The rear right arm of a small folding drone is a channel, open below, with motor leads inside. We need its cover, 20,000 a year. Measure u outward from the hinge axis, v toward the tail, and heights from the arm's underside, with which the cover should lie flush.

- The channel is open from u 20 and spans v -1.8 to 4.8.
- It ends in a round cup, 17.4 mm inside, about the motor axis at u 81.7, v 4.2.
- Two bosses for M1.4 thread-forming screws end at height 2.3, at u 27 and 63, v 1.5.
- The motor's seat is 3.5 mm up. Three screw heads, 3.2 mm across and 1.3 mm deep, hang from it on a 9 mm circle, one of them on the outward side.
- Three 0.7 mm leads lie above the cover, between v 3.1 and 4.6 along the channel.
- Ribs 1 mm thick cross the channel above the leads and end at height 4.3. They pass over v 1.5 at u 36, 45 and 54.

People grip the arm here when they unfold it, so the cover must not give under a thumb. It never touches the ground.

A thumb is the only real load, and the last screw is 27 mm short of the cover's end. A plain plate would bend in there. Two posts, 1.6 mm across, therefore stand up to the motor's seat and pass the push on. They stand 7 mm from the motor axis, at 60° to either side of the arm's direction, clear of the three screw heads.

Between the screws a plain plate would give under a thumb too. It is 6.4 mm wide there and spans 31 mm from boss to boss. With E = 2300 MPa and I = 0.71 mm⁴, 10 N in the middle would bend it in by 10 × 31³ / (192 × 2300 × 0.71) = 0.95 mm, even if both bosses held it stiffly. Three more posts, 1.6 mm across, therefore stand at u 36, 45 and 54, v 1.5. They rise to height 4.2, 0.1 mm short of the arm's ribs, and clear the leads by 0.8 mm. The plate gives that 0.1 mm before they bear. Midway between two posts, 9 mm apart, 10 N then bends it by 10 × 9³ / (48 × 2300 × 0.71) = 0.09 mm more, even if they only prop it. That makes about 0.2 mm in all.

The rest is a plate 1.1 mm thick in PC-ABS, the sort of piece that a simple two-part mould gives. It fills the channel and the cup with 0.1 mm of play a side and starts at u 20.5. At each screw a 4.9 mm boss rises to the arm's own. A 3 mm counterbore sinks the head and leaves 1 mm under it. The far end is cut flat at u 89.7, so the gate's mark stays inside the cup's outline.

The model, in CadQuery:

```python
"""Rear right strip. It is drawn as the left one, where x is the brief's u and y its v, toward the tail.
The last step mirrors it, so that in the result y is v reversed and +y points toward the nose.
z is the height in the craft, where the arm's underside falls from 14.5 at u 20 to 11.8 at u 95."""

import math
import cadquery as cq

WALL = 1.2  # shells
THIN = 1.0  # arms, frame and gimbal
DRAFT = math.tan(math.radians(1))
GAP = 0.1  # at seams

# Sizes of a left arm: u runs along it from the hinge, v across, and heights are those in the craft.
EYE = 16.8
MOTOR = (81.7, 4.2)
BELL = 27
MIDDLE = 1.5
SCREWS = [27, 63]
SIDES = (-2.7, 5.7)
BAR_END = 78
KEEL = [(20, 14.5), (95, 11.8)]

CUP_D = 19.4
CUP_SEAT = 10
STRIP_FROM, STRIP_T, STRIP_BOSS, STRIP_FLAT = 20.5, 1.1, 2.3, 8  # closing strips under the arms; a flat this far beyond the motor's axis sinks the gate
RIBS, RIB_LIFT = range(27, 64, 9), 4.3  # across an arm's channel: where they pass its middle, and how far above the underside they end


def under(u):
    """Height of the sloping underside."""
    (u0, z0), (u1, z1) = KEEL
    return z0 + (z1 - z0) * (u - u0) / (u1 - u0)


def rod(at, d, z0, z1):
    return cq.Workplane("XY", origin=(*at, z0)).circle(d / 2).extrude(z1 - z0)


def polar(radius, angle, about=(0, 0)):
    return about[0] + radius * math.cos(math.radians(angle)), about[1] + radius * math.sin(math.radians(angle))


inset = THIN + GAP
low = KEEL[-1][1] - 2
seat = BELL - CUP_SEAT - WALL
end = MOTOR[0] + STRIP_FLAT

# Closes the arm's channel from below
low_inset = inset - (EYE - low) * DRAFT
bar = (
    cq.Workplane("YZ", origin=(STRIP_FROM, 0, 0))
    .polyline([
        (SIDES[0] + low_inset, low),
        (SIDES[1] - low_inset, low),
        (SIDES[1] - inset, EYE),
        (SIDES[0] + inset, EYE),
    ])
    .close()
    .extrude(BAR_END - STRIP_FROM)
)
cup_r = CUP_D / 2 - inset
cup = cq.Workplane(obj=cq.Solid.makeCone(cup_r + (seat - low) * DRAFT * 0.7, cup_r, seat - low, cq.Vector(*MOTOR, low)))
layer = (
    cq.Workplane("XZ")
    .polyline([
        (STRIP_FROM, under(STRIP_FROM)),
        (end, under(end)),
        (end, under(end) + STRIP_T),
        (STRIP_FROM, under(STRIP_FROM) + STRIP_T),
    ])
    .close()
    .extrude(20, both=True)
)
strip = bar.union(cup).intersect(layer)

for u in SCREWS:
    strip = strip.union(rod((u, MIDDLE), 4.9, under(u) + 0.5, under(u) + STRIP_BOSS))
for a in (60, -60):
    strip = strip.union(rod(polar(7, a, MOTOR), 1.6, under(MOTOR[0]) + 0.5, seat))  # bear on the motor's seat
for u in RIBS:
    if u not in SCREWS:
        strip = strip.union(rod((u, MIDDLE), 1.6, under(u) + 0.5, under(u) + RIB_LIFT - GAP))  # bear on the arm's ribs

for u in SCREWS:
    strip = strip.cut(rod((u, MIDDLE), 3, under(u) - 1, under(u) + STRIP_BOSS - THIN))
    strip = strip.cut(rod((u, MIDDLE), 1.6, under(u), under(u) + STRIP_BOSS))

result = strip.mirror("XZ")
```
